- Closes the front of a drone's electronics bay against spray (IP65) and sun.
- Datum: aircraft centre at mid-height of the bay; x right, y ahead, z up.
- Two flat plates bound the bay at z = ±25 mm. Their front edge runs through (±136, 55), (±108, 190) and (±70, 235), with corners rounded to 12 mm. The panel's outside should follow it.
- Both plates have 3.4 mm holes at (±55, 229) and (±115, 128). The canopy above is held through the upper ones.
- Square arm roots, 50 mm wide, leave the centre at 33.5° and 146.5° from x and end the opening.
- A radar, 56 wide, 24 deep and 32 high, stands on the lower plate at x = 0. Its face at y = 235 must see out.
- It carries only the canopy's seal pressure and handling knocks.
- 60 a year.

At 60 a year a faceted wall with a window doesn't repay a mould, so it is printed in ASA, which stands sun and water.

The wall is 2.5 mm thick and follows the plates' edge. It stops 0.5 mm short of each arm root, which leaves a joint for sealant. The seams along both plates and the gap round the radar would let spray in as well, so panel and radar are bedded all round in silicone; without it the bay isn't IP65.

Four 9 mm bosses stand on the plates' hole positions, each webbed to the wall. They run the full 50 mm, so one boss takes an M3 insert at each end: the upper one for deck and canopy, the lower one for the floor. Each insert hole is 4 mm wide and 8 mm deep.

The radar's window is 57 mm wide and 32.5 mm high, 0.5 mm clear at each side and above. It is open at the panel's lower edge. Printed standing on the upper edge, the window then faces up and needs no support, and a 17.5 mm band stays whole above the radar.

CAD program (FreeCAD, mm):

```python
"""Nose panel."""

import FreeCAD as App
import Part
from FreeCAD import Vector

ARM_ANGLE = 33.5
BAY = 50
PLAN = [(70, 235), (108, 190), (136, 55), (136, -55), (108, -225), (66, -268)]  # right half
PLAN_ROUND = 12
PANEL_WALL, PANEL_GAP, PANEL_BOSS = 2.5, 0.5, 9
NOSE_SCREWS = [(55, 229), (115, 128)]
INSERT_HOLE, INSERT_DEPTH = 4, 8
PIN_REACH = 232
RADAR = (56, 24, 32)
SIDES = (1, -1)


def mirrored(points):
    return [(side * x, y) for x, y in points for side in SIDES]


def hole(at, along, d, depth):
    return Part.makeCylinder(d / 2, depth, at, along)


ARM_ANGLES = (ARM_ANGLE, 180 - ARM_ANGLE)


def upright(shape):
    """The edges that run the full height of the bay."""
    return [e for e in shape.Edges if e.BoundBox.ZLength > BAY - 1]


def plan(inset=0, height=0):
    corners = PLAN + [(-x, y) for x, y in reversed(PLAN)]
    points = [Vector(x, y, height) for x, y in reversed(corners)]
    outline = Part.Face(Part.makePolygon(points + points[:1]))
    if inset:
        outline = outline.makeOffset2D(-inset, join=2)
    return outline


def belt(inset):
    """The skin between the plates."""
    skin = plan(inset, -BAY / 2).extrude(Vector(0, 0, BAY))
    return skin.makeFillet(max(PLAN_ROUND - inset, 3), upright(skin))


def panel(screws):
    """The stretch of the belt between two arm roots, with a boss for each screw."""
    stretch = belt(0).cut(belt(PANEL_WALL))
    for angle in ARM_ANGLES:
        width = BAY + 2 * PANEL_GAP
        arm = Part.makeBox(PIN_REACH, width, 2 * BAY, Vector(0, -width / 2, -BAY))
        arm.rotate(Vector(0, 0, 0), Vector(0, 0, 1), angle)
        stretch = stretch.cut(arm)
    stretch = max(stretch.Solids, key=lambda s: s.CenterOfMass.y)

    # the two upright edges at each arm root are the rearmost ones
    ends = sorted(upright(stretch), key=lambda e: e.CenterOfMass.y)[:4]
    stretch = stretch.makeFillet(0.6, ends)

    outline = plan().OuterWire
    bosses, holes = [], []
    for x, y in screws:
        center = Vector(x, y, 0)
        out = outline.distToShape(Part.Vertex(center))[1][0][0] - center
        ahead = Vector(out).normalize()
        across = Vector(-ahead.y, ahead.x, 0) * (PANEL_BOSS / 2)
        reach = ahead * (out.Length - PANEL_WALL / 2)
        left, right = center + across, center - across
        back = center - ahead * (PANEL_BOSS / 2)
        profile = Part.Wire([
            Part.Arc(left, back, right).toShape(),
            Part.LineSegment(right, right + reach).toShape(),
            Part.LineSegment(right + reach, left + reach).toShape(),
            Part.LineSegment(left + reach, left).toShape(),
        ])
        profile.translate(Vector(0, 0, -BAY / 2))
        bosses.append(Part.Face(profile).extrude(Vector(0, 0, BAY)))
        for end in SIDES:
            holes.append(hole(Vector(x, y, end * BAY / 2), Vector(0, 0, -end), INSERT_HOLE, INSERT_DEPTH))
    return stretch.multiFuse(bosses).removeSplitter().cut(holes)


nose = panel(mirrored(NOSE_SCREWS))
radar_width = RADAR[0] + 2 * PANEL_GAP
window = Part.makeBox(
    radar_width, 4 * PANEL_WALL, RADAR[2] + PANEL_GAP,
    Vector(-radar_width / 2, PLAN[0][1] - 2 * PANEL_WALL, -BAY / 2),
)

result = nose.cut(window).removeSplitter()
Part.show(result)
```
